- Stands on a robot's turret and holds the cable harness above the point where it leaves a fixed tube.
- Datum: the floor of the lip seal's bore, inside the turret's roof; heights count upward.
- Turret: bore of 69 from 0 to 3, then 64 H7 up to the roof's top at 16. The turret is still bare when the tower is fitted, so both sides can be reached.
- Fixed tube: 50 across, ends at 13; the tower turns round it and mustn't touch.
- Harness: 40 across, gripped by a rubber insert in a seat 48 across and 20 deep whose face lies at 69. A clamping ring, 63 across, is held by three M3 screws on a 56 circle, the first at 47 degrees from the turret's front, anticlockwise from above: there a driver passes the turret's shoulder ring, which overhangs the tower.
- Load: the harness's pull, and its twist of 180 degrees either way.
- Dry inside; dust and splashes outside. 400 a year.

This is a round sleeve 69 long, turned from thick 6061 tube. Nothing rubs on it, so it needs no hardened surface.

It goes in from below. A rim of 68, 3 high, stops against the step in the turret, so the harness can't pull it out upward. Above the rim, 13 mm of the outside are 0.06 larger than the 64 bore; that press fit takes the twist and closes the gap to the roof without screws. A short taper then leads down to 63, the clamping ring's own size.

Inside, a bore of 53 clears the fixed tube by 1.5. From 19 to 43 it narrows gradually to 42, so the harness has no step to catch on. Above that, the 42 bore forms the shoulder under the insert's 48 seat. The wall there is 7.5, and the M3 threads, 8 deep, lie close to its middle.

CAD program (build123d, mm):

```python
"""Harness tower."""

import math
from typing import NamedTuple
from build123d import *

LEAD = 0.5  # lead-in chamfer of seats and spigots
TIGHT = 0.02  # a light interference; the tower's press fit takes three times as much
PITCH = {3: 0.5, 4: 0.7, 5: 0.8, 6: 1, 8: 1.25, 10: 1.5, 12: 1.75, 16: 2, 20: 2.5}  # ISO 261, coarse
DOWN = (Align.CENTER, Align.CENTER, Align.MAX)
CUT = Mode.SUBTRACT


def facing(way, x=0, y=0, z=0):
    """The plane through (x, y, z) that looks along way. Its first axis is X, or Y if it looks along X."""
    normal = [float(way[0] + "1") * (axis == way[1]) for axis in "XYZ"]
    return Plane((x, y, z), x_dir=(0, 1, 0) if way[1] == "X" else (1, 0, 0), z_dir=normal)


def ring(pcd, count, start=0):
    return tuple((pcd / 2 * math.cos(a := math.radians(start + 360 * k / count)), pcd / 2 * math.sin(a)) for k in range(count))


class Holes(NamedTuple):
    """A pattern of holes that go down from face."""
    face: Plane
    spots: tuple
    d: float
    depth: float
    kind: str = "drill"  # or "ream", "tap", "tap through"
    sink: tuple = (0, 0)  # counterbore or spot face: diameter, depth
    pitch: float = 0

    @property
    def seats(self):
        """Where the heads bear."""
        return [self.face.location * Pos(u, v, -self.sink[1]) for u, v in self.spots]

    @property
    def drilled(self):
        """A blind thread is drilled two pitches deeper."""
        return self.depth + 2 * self.pitch if self.kind == "tap" else self.depth


def tapped(face, spots, m, depth, through=False, sink=(0, 0), pitch=0):
    return Holes(face, spots, m, depth, "tap through" if through else "tap", sink, pitch or PITCH[m])


def drill(*patterns):
    """Cuts hole patterns into the part that is being built."""
    for holes in patterns:
        core = (holes.d - holes.pitch, holes.drilled) if holes.kind == "tap" else (0, 0)
        for d, depth in ((holes.d, holes.depth), holes.sink, core):
            if d:
                with Locations(*[holes.face.location * Pos(u, v) for u, v in holes.spots]):
                    Cylinder(d / 2, depth, align=DOWN, mode=CUT)


def outline(corners, plane=Plane.XY):
    """A face through corners (u, v), or (u, v, radius) where it is rounded."""
    face = Face(Wire.make_polygon([c[:2] for c in corners]))
    for u, v, radius in (c for c in corners if len(c) > 2):
        face = face.fillet_2d(radius, [face.vertices().sort_by_distance((u, v, 0))[0]])
    return plane * (face if face.normal_at().Z > 0 else -face)


def lathe(profile, plane=Plane.XY, mode=Mode.ADD):
    """Revolves a profile of (radius, height) about the plane's normal."""
    section = outline(profile, Plane(plane.origin, x_dir=plane.x_dir, z_dir=-plane.y_dir))
    return revolve(section, Axis(plane.origin, plane.z_dir), mode=mode)


GLAND_D = 63
GLAND_SEAT = (48, 20)
GLAND_TURN = 47
HARNESS_BORE = 42
GLAND_SPOTS = ring(56, 3, GLAND_TURN)  # on the tower, a driver passes the shoulder ring


def gland_threads(face):
    return tapped(face, GLAND_SPOTS, 3, 8)


DRUM_TOP = 277
GEAR_CEILING = 250
TURRET_SEAL_SEAT = facing("-Z", z=GEAR_CEILING), (72, 11), (69, 14), (64, DRUM_TOP + 2 - GEAR_CEILING)  # the seal, and behind it the harness tower


class Round(NamedTuple):
    """A turned piece: steps (diameter, from, to) along z, outside and inside. A fourth size is the diameter at the far end of a taper."""
    outer: tuple
    inner: tuple = ()


def contour(steps, way):
    """The (radius, z) corners of the steps, with a lead-in on each edge that stands out. way: 1 outside, -1 inside."""
    corners, radii = [], [(d / 2, (taper[0] if taper else d) / 2) for d, _, _, *taper in steps]
    for k, ((r0, r1), (_, z0, z1, *_)) in enumerate(zip(radii, steps)):
        first = k == 0 or way * (r0 - radii[k - 1][1]) > LEAD
        last = k == len(steps) - 1 or way * (r1 - radii[k + 1][0]) > LEAD
        corners += [(r0 - way * LEAD, z0), (r0, z0 + LEAD)] if first else [(r0, z0)]
        corners += [(r1, z1 - LEAD), (r1 - way * LEAD, z1)] if last else [(r1, z1)]
    return list(dict.fromkeys(corners))


def turn(shape):
    inside = contour(shape.inner, -1) or [(0, shape.outer[0][1]), (0, shape.outer[-1][2])]
    lathe(contour(shape.outer, 1) + inside[::-1])


TOWER_TOP = 330  # where the harness is gripped; like DRUM_TOP and GEAR_CEILING it counts from the robot's floor, 261 below the brief's datum
TOWER_H = TOWER_TOP - GEAR_CEILING - TURRET_SEAL_SEAT[1][1]
TOWER_FIT, TOWER_SEAT = TURRET_SEAL_SEAT[3][0] + 3 * TIGHT, TOWER_H - GLAND_SEAT[1]
HARNESS_TOWER = Round(((68, 0, 3), (TOWER_FIT, 3, 16), (TOWER_FIT, 16, 20, GLAND_D), (GLAND_D, 20, TOWER_H)),
                      ((53, 0, 19), (53, 19, 43, HARNESS_BORE), (HARNESS_BORE, 43, TOWER_SEAT), (GLAND_SEAT[0], TOWER_SEAT, TOWER_H)))
TOWER_HOLES = gland_threads(facing("+Z", z=TOWER_H))

with BuildPart() as tower:
    turn(HARNESS_TOWER)
    drill(TOWER_HOLES)

result = tower.part
```
